- Front and floor of a weatherproof sensor housing under a robot's camera head.
- Datum: the pan axis, on top of the mounting plate. The housing is 172 long, 160 wide and 157 mm high, with a hollow wing on each side from 60 to 117 mm up that reaches 155 mm out.
- Four ultrasonic sensors with 22 mm necks and 28 mm bezels sit 88 mm up, at 66 and 125 mm each side. The outer two look 11° outward.
- Side sheets meet its back face; the rear shell's roof meets it at the top.
- Four 16 mm posts pass through the floor, 64 mm ahead, behind, left and right. Cables rise through a central 50 mm opening.
- The posts carry the head; this part carries only the sensors.
- Rain and dust, IP55. 200 a year.

The posts take the load, so 2 mm sheet is enough, and 5052 folds and welds well. I make face, floor and both wing fronts from one blank. That leaves no seam along the bottom front edge, where rain runs down.

The wing fronts fold back by 11.2°, which aims the outer sensors without wedges. They are 57 mm high, so a 28 mm bezel has flat metal all round. All four sensor holes are 22.3 mm.

The floor folds back at 90° and is 155.8 mm wide, which lets it slip between the side walls with 0.1 mm to spare on each side. Its post holes are 16.5 mm: the shell drops over the posts without touching them. The blank is too large to tumble, so its long cut edges are broken by 0.3 mm with a hand tool before folding. It is coated after the side sheets are welded on.

The part in build123d (millimetres):

```python
"""Pedestal front. The face with the sensors, and the floor."""

import math
from build123d import *
from build123d.topology import topo_explore_connected_faces

PANEL_HOLE = 22.3
PEDESTAL_L = 172
PEDESTAL_W = 160
PEDESTAL_H = 157
PEDESTAL_T = 2
WING_Y, WING_LOW, WING_HIGH, WING_SWEEP, EYE_Y, EYE_Z = 155, 60, 117, 14, (66, 125), 88
POST_R = 64
POST_D = 16
EDGE_BREAK = 0.3  # chamfer on the sheet's long cut edges
CUT, UP, DOWN = Mode.SUBTRACT, (Align.CENTER, Align.CENTER, Align.MIN), (Align.CENTER, Align.CENTER, Align.MAX)
X, Y, Z = Vector(1, 0, 0), Vector(0, 1, 0), Vector(0, 0, 1)


def face_at(origin, normal, x=None):
    return Plane(origin, x_dir=x, z_dir=normal)


def ring_of(r, count, start=0):
    return [(r * math.cos(a), r * math.sin(a)) for a in (math.radians(start + 360 * k / count) for k in range(count))]


def corners(x, y):
    return [(-x, -y), (x, -y), (x, y), (-x, y)]


def both_sides(half):
    """An outline from its right half."""
    return [*half, *[(-p[0], *p[1:]) for p in reversed(half)]]


def outline(points):
    """A flat face through (x, y) corners; a third number rounds that corner."""
    spots, arcs = [Vector(*p[:2]) for p in points], []
    for k, p in enumerate(spots):
        r = points[k][2] if len(points[k]) > 2 else 0
        a, b = (spots[k - 1] - p).normalized(), (spots[(k + 1) % len(spots)] - p).normalized()
        half = math.acos(max(-1, min(1, a.dot(b)))) / 2
        arcs.append((p + a * r / math.tan(half), p + (a + b).normalized() * (r / math.sin(half) - r), p + b * r / math.tan(half)) if r else (p,))
    edges = []
    for arc, following in zip(arcs, arcs[1:] + arcs[:1]):
        if len(arc) == 3:
            edges.append(Edge.make_three_point_arc(*arc))
        if (following[0] - arc[-1]).length > 1e-6:
            edges.append(Edge.make_line(arc[-1], following[0]))
    return Face(Wire(edges))


def oblong(w, h, r=0, x=0, y=0):
    return [(x + a, y + b, r) for a, b in corners(w / 2, h / 2)]


def slab(plane, shape, thickness, mode=Mode.ADD):
    extrude(plane * (outline(shape) if isinstance(shape, list) else shape), amount=thickness, dir=plane.z_dir, mode=mode)


def studs(plane, points, d, height, mode=Mode.ADD):
    with Locations(*[plane.location * Pos(*p) for p in points]):
        Cylinder(d / 2, height, align=UP, mode=mode)


def holes(plane, points, d, depth):
    with Locations(*[plane.location * Pos(*p) for p in points]):
        Cylinder(d / 2, depth, align=DOWN, mode=CUT)


def setback(angle, t, r=None):
    return ((r or t) + t) * math.tan(math.radians(angle) / 2)


def fold(plane, a, b, angle, t, r=None):
    """Bends sheet, which lies above the plane and left of the edge a to b, up (or down, if the angle is negative). Gives the plane of the flange: x along the bend from its middle, y away from it."""
    a, b, r = plane.from_local_coords(a), plane.from_local_coords(b), r or t
    along, up = (a - b).normalized(), plane.z_dir
    axis = Axis(a + up * (t + r if angle > 0 else -r), along if angle > 0 else -along)
    revolve(Face(Wire.make_polygon([a, b, b + up * t, a + up * t])), axis, abs(angle))
    middle = Vertex((a + b) / 2).rotate(axis, abs(angle))
    return Plane(Vector(middle), x_dir=along, z_dir=up.rotate(Axis((0, 0, 0), along), angle))


def pierce(plane, points, d, t):
    """Holes through a sheet that lies above the plane."""
    studs(plane, points, d, t, CUT)


def break_edges(among, size, shortest):
    """Chamfers the square ones among the edges of a sheet. Holes and the short edges of the bend reliefs stay."""
    def square(edge):
        a, *_, b = (Face(f).normal_at(edge @ 0.5) for f in topo_explore_connected_faces(edge))
        return abs(a.dot(b)) < 0.1

    if size:
        chamfer([e for e in among if e.length > shortest and not e.is_closed and square(e)], size)


WING_ROOT = PEDESTAL_W / 2 + 4
WING_ANGLE = math.degrees(math.atan2(WING_SWEEP, WING_Y - WING_ROOT))
PEDESTAL_FRONT = face_at((-PEDESTAL_L / 2, 0, 0), X, Y)


def swept_back(y):
    return max(y - WING_ROOT, 0) * WING_SWEEP / (WING_Y - WING_ROOT)


EYES = [face_at((swept_back(y) - PEDESTAL_L / 2, s * y, EYE_Z), (-X).rotate(Axis.Z, -s * WING_ANGLE * (y > WING_ROOT)), Z) for y in EYE_Y for s in (-1, 1)]


def pedestal_cross(low, high, tip, r):
    y, t = PEDESTAL_W / 2, PEDESTAL_T
    return both_sides([(y, low), (y, WING_LOW, t), (tip, WING_LOW, r), (tip, WING_HIGH, r), (y, WING_HIGH, t), (y, high)])


def pedestal_shelf(plane, z, way):
    """The floor or the roof, folded from the edge of an end plate."""
    t, y = PEDESTAL_T, PEDESTAL_W / 2 - PEDESTAL_T - 0.1
    slab(fold(plane, (way * y, z), (-way * y, z), 90, t), oblong(2 * y, PEDESTAL_L - 3 * t, y=(PEDESTAL_L - 3 * t) / 2), t)


broken = EDGE_BREAK

t, back = PEDESTAL_T, setback(WING_ANGLE, PEDESTAL_T)
y, half, wing = WING_ROOT - back, (WING_HIGH - WING_LOW) / 2, math.hypot(WING_SWEEP, WING_Y - WING_ROOT) - back
with BuildPart() as front:
    slab(PEDESTAL_FRONT, pedestal_cross(2 * t, PEDESTAL_H, y, 0), t)
    for s in (1, -1):
        slab(fold(PEDESTAL_FRONT, *[(s * y, WING_LOW), (s * y, WING_HIGH)][::s], WING_ANGLE, t), both_sides([(half, 0), (half, wing, 2 * t)]), t)
    pedestal_shelf(PEDESTAL_FRONT, 2 * t, -1)
    pierce(Plane.XY, [(0, 0)], 50, t)
    pierce(Plane.XY, ring_of(POST_R, 4), POST_D + 0.5, t)
    for eye in EYES:
        holes(eye, [(0, 0)], PANEL_HOLE, t)
    break_edges(front.edges(), broken, 5 * t)

result = front.part
```
